On a tracked mower, the outer end of each drive shaft runs in a bearing on a small pedestal, and this is the pedestal's upright outer wall. Take the middle of the foot plate's top as datum: the shaft's axis lies 115.5 mm above it, and a bearing cup of 54 mm diameter is fixed to the wall's inner side on that axis. The foot plate is held by bolts 82 mm to either side, with heads 17.5 mm across, and by a middle one, whose nut sits 10 mm behind the wall and must be reached with a spanner from outside. The shaft pushes with up to 1 kN parallel to the wall, in a bearing whose middle lies 17 mm behind the wall's inner side. A 3 mm hood meets the wall's inner side, its outside 41 mm from the shaft's axis. A track passes round the shaft at 95 mm radius. Mud must not enter the bearing from outside. Yearly need: 1,600.

A flat piece is enough, because the load runs parallel to it and close behind it. I laser-cut it from 4 mm S235, which welds readily to cup and foot.

The crown has a 42 mm radius about the shaft, well inside the track, and stands 1 mm past the hood, as a ledge for its weld. There is no hole at the shaft, so the plate itself shuts the bearing's outer side. Straight flanks run from the crown to a foot 140 mm wide, which stays between the outer bolt heads.

An opening 50 mm high, 78 mm wide at the foot, lets a spanner reach the middle nut. It leaves two legs, about 28 mm wide at their narrowest. If each bent as a free cantilever under 0.5 kN at 50 mm, it would see 25 N m on 523 mm³, or 48 MPa, plus about 10 MPa from the overturning couple. The load also twists the wall, as it acts 19 mm behind the wall's middle: 19 N m on legs 98 mm apart pushes each sideways with 194 N, which at 50 mm on 75 mm³ gives 130 MPa. The sum, 188 MPa, is below 235 MPa even if the hood takes none of it. The opening's upper corners are rounded at 30 mm.

The model, in build123d:

```python
"""Pedestal face. The origin is on the shaft's axis, at the wall's inner side; y points up, z outward, and the foot stands at y = -115.5."""

from math import atan2, acos, degrees, hypot, radians, sin, tan
from build123d import *

PLATE = 4
FLAT = 6
DRIVE_Z = 270
BEAM_Z = 147
PEDESTAL_R = 42
PEDESTAL_HALF = 70
SHIM = 1.5  # picked from 0.5 to 2.5, to bring the cup in line with the shaft
PEDESTAL_DROP = DRIVE_Z - BEAM_Z - SHIM - FLAT


def outline(points):
    """A face in XY through corners (x, y) or rounded corners (x, y, radius)."""
    edges, ends = [], []
    for before, corner, after in zip([points[-1], *points[:-1]], points, [*points[1:], points[0]]):
        at = Vector(*corner[:2])
        if len(corner) == 2:
            ends.append((at, at))
            continue
        u, v = (Vector(*before[:2]) - at).normalized(), (Vector(*after[:2]) - at).normalized()
        half = radians(u.get_angle(v)) / 2
        ends.append((at + u * corner[2] / tan(half), at + v * corner[2] / tan(half)))
        edges.append(Edge.make_three_point_arc(ends[-1][0], at + (u + v).normalized() * corner[2] * (1 / sin(half) - 1), ends[-1][1]))
    edges += [Edge.make_line(a[1], b[0]) for a, b in zip(ends, [*ends[1:], ends[0]]) if (a[1] - b[0]).length > 1e-6]
    face = Face(Wire(edges))
    return face if face.normal_at().Z > 0 else -face


def along_z(face, z0, z1, mode=Mode.ADD):
    extrude(face.moved(Pos(0, 0, z0)), z1 - z0, dir=(0, 0, 1), mode=mode)


def pedestal_flank(radius, half):
    """The angle at which a flank from the foot meets the crown."""
    return degrees(acos(radius / hypot(half, PEDESTAL_DROP)) - atan2(PEDESTAL_DROP, half))


apex = PEDESTAL_R / sin(radians(pedestal_flank(PEDESTAL_R, PEDESTAL_HALF)))
with BuildPart() as face:
    along_z(outline([(-PEDESTAL_HALF, -PEDESTAL_DROP), (-39, -PEDESTAL_DROP), (-32, 50 - PEDESTAL_DROP, 30), (32, 50 - PEDESTAL_DROP, 30), (39, -PEDESTAL_DROP),
                     (PEDESTAL_HALF, -PEDESTAL_DROP), (0, apex, PEDESTAL_R)]), 0, PLATE)

result = face.part
```
